Fuses in a trolley's control box are changed through an opening in its front panel. Design the cover that shuts it. Datum: the opening's centre.

- The opening is 80 mm wide and 50 mm high, in a flat 3 mm aluminium panel.
- The panel has M3 threads at (±50, ±33).
- A soft foam seal lies between cover and panel and must be squeezed evenly all round.
- Next to it are a switch, 82 mm to the left, a receiver, 57 mm below, and fan screws, 59 mm above.
- Water drips in the tunnels, and the cover is opened with a hex key, perhaps in gloves.
- No load but the seal's push.
- Ten a year.

To squeeze a foam seal evenly, the cover mainly has to stay flat between its screws. A plain plate of 3 mm 5052-H32 does that, and being aluminium like the panel it makes no corrosion couple with it in the wet. It is laser cut in one pass and needs no bending or threads.

The plate is 112 x 78 mm with 4 mm corners. It overlaps the opening by 16 mm at the sides and 14 mm above and below, which gives the seal a wide land. The neighbours are all further off.

Four 3.4 mm holes clear the M3 screws, with their centres 6 mm from the edges. They lie outside the opening, so the seal can run inside them. A hinge and latch would save a key, but would add parts and press the seal less evenly.

The part in CadQuery (millimetres):

```python
"""Fuse hatch."""

import cadquery as cq

SIDES = (-1, 1)
CORNERS = [(sx, sy) for sy in SIDES for sx in SIDES]  # lower left, lower right, upper left, upper right
CLEAR = {3: 3.4, 4: 4.5, 5: 5.5, 6: 6.6, 8: 9}
PANEL_T = 3
HATCH = (112, 78)
HATCH_SCREW = (50, 33)


def four(x, y):
    return [(sx * x, sy * y) for sx, sy in CORNERS]


hatch = (
    cq.Workplane("XY")
    .rect(*HATCH)
    .extrude(PANEL_T)
    .edges("|Z")
    .fillet(4)
    .faces(">Z")
    .workplane(origin=(0, 0, PANEL_T))
    .pushPoints(four(*HATCH_SCREW))
    .hole(CLEAR[3])
)

result = hatch
```
